- Ties the flat side of a vacuum box to its water jacket, so that the water's pressure does not bulge the two sheets apart.
- The wall is 6 thick, the jacket 4, with 10 mm of water between them; both are 304L.
- Each side has six ties: 40 behind, 30 ahead and 100 ahead of the throat's axis, at 108 and 204 mm above the wall's lower edge. The wall is 308 high.
- Water at 3 bar, with vacuum in the box: 0.4 MPa across the wall.
- The ties stand in water channels 68 mm high, which must stay open.
- One end meets the vacuum, the other the room. Neither may leak or stand proud.
- 240 a year, 12 in each furnace.

Each tie holds the share of wall around it: 70 mm along the box and, for the lower row, half the way to the next tie and half the way to the floor, 102 mm. The pull is 0.4 x 70 x 102 = 2.9 kN.

A 10 mm round has 78.5 mm², so it carries 36 MPa, which is low for 304L. In a water channel 68 mm high it blocks about a seventh of the height.

The length is 20 mm: 6 of wall, 10 of water and 4 of jacket. The stay goes right through both sheets, so each end can be welded from its open side, even after the jacket has closed the gap. The welds are then dressed flush. Bar and holes have no bevel, so a weld from one side does not surely fuse the sheet's whole thickness. It must reach at least 2 mm below the dressed face, at both ends; there it sees 2,900 / (π x 10 x 2) = 46 MPa in shear, still low for 304L.

It is sawn from bright bar of the sheets' own alloy. At 240 a year, a plain piece of bar with no machining keeps the ties cheap.

The model, in OpenSCAD:

```openscad
// Jacket stay. Ties the flat sides of wall and jacket against the water's pressure; it is welded from inside and outside, and dressed flush.

$fn = 96;

WALL = 6;
JACKET_T = 4;

VALVE_GAP = 10;
JACKET_STAY_D = 10;
JACKET_STAY_L = WALL + VALVE_GAP + JACKET_T;

translate([0, 0, -JACKET_STAY_L])
    cylinder(d = JACKET_STAY_D, h = JACKET_STAY_L);
```
